Four swinging arms join the two halves of a pallet truck. Each turns on a 20 mm pin that is held on both sides of the arm by a pair of identical pieces on the frame's bulkhead. Design that piece.

The datum is the bulkhead's flat rear face, which is steel plate 20 mm thick. The pin's axis lies 37 mm behind it, level and parallel to it. The gap between the two pieces of a pair is 27 mm. The pin is ground to 19.94 mm. One piece of each pair must take a 5 × 32 mm spring pin that passes upright through the main pin and keeps it from turning or coming out.

Worst load on one piece: 6 kN upwards together with 3 kN along the truck. The arm swings 47° each time a load is raised. Indoors, 960 pieces a year.

At 960 a year a flat profile is the cheapest answer: S355 plate, 15 mm thick, laser-cut and welded to the bulkhead by its edge.

The upward load acts 37 mm out, so it bends the root with 6 × 37 = 222 Nm. The profile widens to 84 mm there, which gives 222,000/17,640 = 13 MPa, with 2 MPa more from the 3 kN, and a long weld. Round the 20 mm bore there are 14 mm of steel above and below, and 16 mm at the nose. Both loads together make 6.7 kN, so the pressure in the bore is 6,700/(15 × 20) = 22 MPa.

A 5 mm hole is drilled from top to bottom through the middle of the bore for the spring pin. Every piece has it, though only one of a pair uses it, so there is a single part to stock and no wrong side to weld. The bores are reamed in line after welding, since heat moves them.

CAD program (CadQuery, mm):

```python
"""Pivot lug. The origin lies on the pin's axis, midway through the plate's thickness; the bulkhead's rear face is at x = -37, and z points up."""

import cadquery as cq

BULKHEAD_X = 330
BULKHEAD_T = 20
BULKHEAD_REAR = BULKHEAD_X + BULKHEAD_T
PIN_D = 20
LUG_X = 387
LUG_T = 15
LOCK_D = 5

reach = BULKHEAD_REAR - LUG_X
part = (
    cq.Workplane("XZ")
    .workplane(offset=-LUG_T / 2)
    .polyline([(reach, -42), (-14, -24), (26, -24), (26, 24), (-14, 24), (reach, 42)])
    .close()
    .extrude(LUG_T)
)
part = part.edges("|Y").filter(lambda e: abs(e.Center().x + 14) < 0.1).fillet(20)
part = part.edges("|Y").filter(lambda e: abs(e.Center().x - 26) < 0.1).fillet(21)

pin_hole = cq.Workplane("XZ").circle(PIN_D / 2).extrude(LUG_T, both=True)
lock_hole = cq.Workplane("XY").circle(LOCK_D / 2).extrude(30, both=True)

result = part.cut(pin_hole).cut(lock_hole)
```
